A contactor hooks over the top of a 35 mm rail, and this catch must hold the lower lip, without rattle, until a screwdriver frees it. Measured from the rail's centre line and the case's back, the lip is 1 mm thick, its edge lies 17.4 mm down and its rear face at 3.5 mm. The catch slides up and down in a channel 12 mm wide, from 1.7 to 4.5 mm, open to the back over 9.4 mm. From 27 mm down to the case's end it widens into a pocket, all open to the back: seen from the front, it reaches 8 mm left of the channel's middle, and on the right out through the case's side, 16.7 mm away. A fixed 2 mm pin crosses the channel 29.5 mm down. The spring provided is 3.2 mm in diameter, 11.5 mm long when free and 9 mm fitted, with 2.2 N/mm. Freeing may take 15 N, from below the case's end at 34 mm. A pulled wire can load the catch with 95 N across its travel. The yearly need is 200,000.

Sliding on polyamide and steel without grease suggests acetal, and the volume injection moulding.

The nose is a 17° wedge. The spring drives it up until the lip's edge sits 1.3 mm from the tip; a ramp behind lets the rail push it aside on mounting. The nose is 9 mm wide and about 2.3 mm thick there, so 95 N shears it at 4.6 N/mm². The wedge turns that load into 29 N outward, which about 7 N of spring and friction above 0.12 on both faces must hold; this needs a test.

The runners are 2.6 mm thick and lie against the back of the channel, at 1.7 mm. With play there, from 1.9 mm, the lip could press the catch 0.2 mm back; the edge would then have to sit 2 mm from the tip, but the pin stops the catch at 1.8 mm, and a gap of about 0.05 mm would stay and rattle. So all the play for sliding, 0.2 mm, is in front.

A slot round the pin allows 2.4 mm of travel, which takes the tip from 15.6 to 18 mm, clear of the lip. The spring lies in a trough and pushes against the same pin, with 10.9 N at the end. The loop reaches 38.5 mm down, with a 17 x 2 mm slot for the screwdriver.

CAD program (FreeCAD, mm):

```python
"""Rail latch."""

from math import radians, tan
import FreeCAD as App
import Part
from FreeCAD import Vector

DRAFT = 0.5
PLAY = 0.2
RAIL_W = 35.3
RAIL_Z = 4.5
LATCH_X, LATCH_W, RUNNER_W, LIP_Z, LATCH_TRAVEL = 5, 9, 11.6, 1.7, 2.4
NOSE_Y, NOSE_Z, WEDGE, TROUGH_Z = -15.6, 3.1, 17, 1
LOOP_X = 9
LOOP_W = 23
LOOP_H = 6.5
LOOP_END = 38.5
STOP_D = 2
STOP_Y = -29.5
LATCH_SPRING = (0.45, 3.2, 9, 11.5, 9)


def outline(x, y, z, w, h, r=0):
    """A rectangle of w x h centred on x, y at height z, with corners of radius r."""
    corners = [(1, 1), (-1, 1), (-1, -1), (1, -1)]
    points = [Vector(x + i * (w / 2 - r), y + j * (h / 2 - r), z) for i, j in corners]
    if not r:
        return Part.makePolygon(points + points[:1])
    arcs = [Part.makeCircle(r, p, Vector(0, 0, 1), 90 * i, 90 * i + 90) for i, p in enumerate(points)]
    edges = []
    for arc, following in zip(arcs, arcs[1:] + arcs[:1]):
        edges += [arc, Part.makeLine(arc.Vertexes[-1].Point, following.Vertexes[0].Point)]
    return Part.Wire(edges)


def boss(x, y, w, h, z0, z1, r=0, taper=DRAFT):
    """A boss or pocket of w x h, drafted from z0 to z1."""
    inset = abs(z1 - z0) * tan(radians(taper))
    foot = outline(x, y, z0, w, h, r)
    end = outline(x, y, z1, w - 2 * inset, h - 2 * inset, r - inset if r else 0)
    return Part.makeLoft([foot, end], True, True)


def across(*points):
    """A prism across the latch, from its y, z profile."""
    profile = [Vector(-LATCH_W, y, z) for y, z in points]
    return Part.Face(Part.makePolygon(profile + profile[:1])).extrude(Vector(2 * LATCH_W, 0, 0))


face, root, shoulder = RAIL_Z - PLAY, LOOP_H - LOOP_END - 1, -RAIL_W / 2 - PLAY
trough, rise = LATCH_SPRING[4] + PLAY, (NOSE_Y - shoulder) * tan(radians(WEDGE))

latch = boss(LOOP_X - LATCH_X, LOOP_H / 2 - LOOP_END, LOOP_W, LOOP_H, face, PLAY, r=1.5)
latch = latch.cut(boss(LOOP_X - LATCH_X, 3.5 - LOOP_END, LOOP_W - 6, 2, face, PLAY, r=0.8))

# Tongue with runners; its nose has a ramp behind, and in front a wedge that the spring drives under the rail's lip
tongue = boss(0, (root + NOSE_Y) / 2, LATCH_W, NOSE_Y - root, face, PLAY)
# The runners lie against the back of the channel, so that the rail can't press the wedge away; their play is in front
runners = boss(0, (root + shoulder) / 2, RUNNER_W, shoulder - root, face, LIP_Z)
latch = latch.fuse(tongue).fuse(runners).removeSplitter()
ramp = across((shoulder, NOSE_Z + rise), (NOSE_Y, NOSE_Z), (NOSE_Y, face), (shoulder, face))
wedge = across((shoulder - PLAY, 0), (NOSE_Y, 0), (NOSE_Y, NOSE_Z - 0.6))
latch = latch.cut(ramp).cut(wedge)

# The trough keeps the spring compressed while the pin goes in; the ends of the slot stop on the pin
latch = latch.cut(boss(0, STOP_Y + (STOP_D + trough) / 2 - PLAY, LATCH_SPRING[1] + PLAY, trough, face, TROUGH_Z, taper=0))
latch = latch.cut(boss(0, STOP_Y + LATCH_TRAVEL / 2, STOP_D + 2 * PLAY, STOP_D + LATCH_TRAVEL, face, 0, r=(STOP_D + PLAY) / 2, taper=0))

result = latch.removeSplitter()
Part.show(result)
```
